In the battery bay of a pocket scale, one contact must meet the plus end of an AAA cell and pass its current to a wire. Origin: on the cell's axis, at the bay's end face; depth runs away from the cell (mm).
- Cell: 10.5 across, with a plus button 3.7 across and about 1.2 high. A spring at its far end presses with 4.5 N.
- The end face has an opening 7.4 wide, narrower than the cell.
- Behind it, from depth 1.0 to 1.5, is a moulded slot 9.1 wide, open at the bottom and ending 3 above the axis. The contact goes in from below and must hold itself there.
- Above the slot, a niche 3.1 wide leads outward; the case's deck is 4.85 above the axis.
- The wire, 0.8 thick, is soldered on outside the bay.
- 200,000 a year.

The cell's shoulder stops at the end face, while a flat contact in the slot would lie 1.1 mm behind it. That leaves a 1.2 mm button hardly any touch. A dimple, 0.9 mm high with a 3 mm flat top, brings the contact to within 0.2 mm of the face.

The part is stamped from 0.3 mm steel strip and nickel plated, so it stays bright and takes solder. The plate is 9 x 6 mm and fills the slot. Two teeth stand out 0.3 mm at its sides and bite into the plastic; they slope toward the top, so the contact slides in and resists coming out.

A tag 2.5 mm wide rises from the top edge and folds outward through the niche, lying 3.5 to 3.8 mm above the axis, below the deck. Its 1 mm eye takes the wire. It goes in straight and is folded afterwards.

The model, in CadQuery:

```python
"""Plus terminal. Origin: on the cell's axis, at the back of the plate, 1.4 behind the bay's end face; y runs up, z toward the cell."""

import cadquery as cq

CONTACT_W = 9
CONTACT_H = 6
CONTACT_T = 0.3
CONTACT_R = 0.8
TOOTH, TOOTH_L, TOOTH_Y = 0.3, 1.2, -1.5  # barbs on the contacts' edges, which bite into their slots
TAG_W, TAG_BEND, TAG_R, TAG_L, TAG_EYE, TAG_HOLE = 2.5, 3.2, 0.3, 4.2, 3, 1  # folded over under the deck
DIMPLE_D, DIMPLE_H = 3, 0.9


def emboss(d, h, z):
    """A raised round form with 45 degree walls, standing at height z."""
    return cq.Workplane(obj=cq.Solid.makeCone(d / 2 + h, d / 2, h, pnt=cq.Vector(0, 0, z)))


w = CONTACT_W
strip = (
    cq.Workplane("XY")
    .box(w, CONTACT_H, CONTACT_T, centered=(True, True, False))
    .edges("|Z")
    .fillet(CONTACT_R)
)
barbs = (
    cq.Workplane("XY", origin=(0, TOOTH_Y, 0))
    .polyline([(-w / 2 - TOOTH, 0), (w / 2 + TOOTH, 0), (w / 2, TOOTH_L), (-w / 2, TOOTH_L)])
    .close()
    .extrude(CONTACT_T)
)

inner_y = TAG_BEND + TAG_R
outer_y = inner_y + CONTACT_T
tag = (
    cq.Workplane("YZ")
    .moveTo(0, 0)
    .lineTo(TAG_BEND, 0)
    .tangentArcPoint((inner_y, -TAG_R), relative=False)
    .lineTo(inner_y, -TAG_R - TAG_L)
    .lineTo(outer_y, -TAG_R - TAG_L)
    .lineTo(outer_y, -TAG_R)
    .tangentArcPoint((TAG_BEND, CONTACT_T), relative=False)
    .lineTo(0, CONTACT_T)
    .close()
    .extrude(TAG_W / 2, both=True)
    .edges("|Y and <Z")
    .fillet(CONTACT_R)
)
eye = (
    cq.Workplane("XZ", origin=(0, 0, -TAG_R - TAG_EYE))
    .circle(TAG_HOLE / 2)
    .extrude(-2 * outer_y)
)

result = (
    strip.union(barbs)
    .union(tag.cut(eye))
    .union(emboss(DIMPLE_D, DIMPLE_H, CONTACT_T))
    .cut(emboss(DIMPLE_D, DIMPLE_H, 0))
)
```
